Two 708 angular-contact bearings, 22 mm outside, hold the top of the robot's lifting screw in an aluminium block. Something must clamp their outer rings down and take the screw's upward thrust, 650 N at most. The rings stand 0.3 mm out of the block's top face. That face has M3 threads at ±12 mm both ways from the screw's axis, and reaches 17 mm from the axis to the left, right and front. A nut with corners on a 15 mm circle turns with the screw right above the inner ring. The bearings' outer rings are solid at least from 18 mm diameter outwards. Plan for 300 pieces a year, working inside a closed, dry cover.

A flat plate does the job, so it is laser-cut from 3 mm DC01, tumbled and zinc-plated. At 34 x 34 mm it ends flush with three sides of the block.

The hole has to pass the turning nut and still cover the outer ring. At 18 mm it clears the nut's corners by 1.5 mm and leaves 2 mm of ring under the plate all round.

Under 650 N each half of the plate carries 325 N, about 5.6 mm from ring to screws. That is 1.8 N m on a section 16 mm wide and 3 mm thick, or 76 MPa, about half of the steel's yield.

Four 3.4 mm holes take the screws. The 0.3 mm gap under the plate has to stay open, so that it presses on the rings and not on the block. The screws must be tightened gently, since their full pull would bend the corners down.

CAD program (FreeCAD, mm):

```python
"""Bearing cap."""

import FreeCAD as App
import Part
from FreeCAD import Vector


def pm(half, middle=0):
    """The two places that lie half to each side of a middle."""
    return (middle - half, middle + half)


def grid(firsts, seconds):
    return [(a, b) for a in firsts for b in seconds]


CLEARANCE = {2: 2.4, 3: 3.4, 4: 4.5, 5: 5.5, 6: 6.6, 8: 9}
PLATE = 3
SCREW_CAP_HOLES = grid(pm(12), pm(12))


def pad(width, length, height, radius):
    block = Part.makeBox(width, length, height, Vector(-width / 2, -length / 2, 0))
    uprights = [e for e in block.Edges if e.BoundBox.ZLength > height / 2]
    return block.makeFillet(radius, uprights)


def holes(points, d, depth):
    return [Part.makeCylinder(d / 2, depth, Vector(x, y, 0)) for x, y in points]


cap = pad(34, 34, PLATE, 2)
cap = cap.cut(holes([(0, 0)], 18, PLATE) + holes(SCREW_CAP_HOLES, CLEARANCE[3], PLATE))

result = cap
Part.show(result)
```
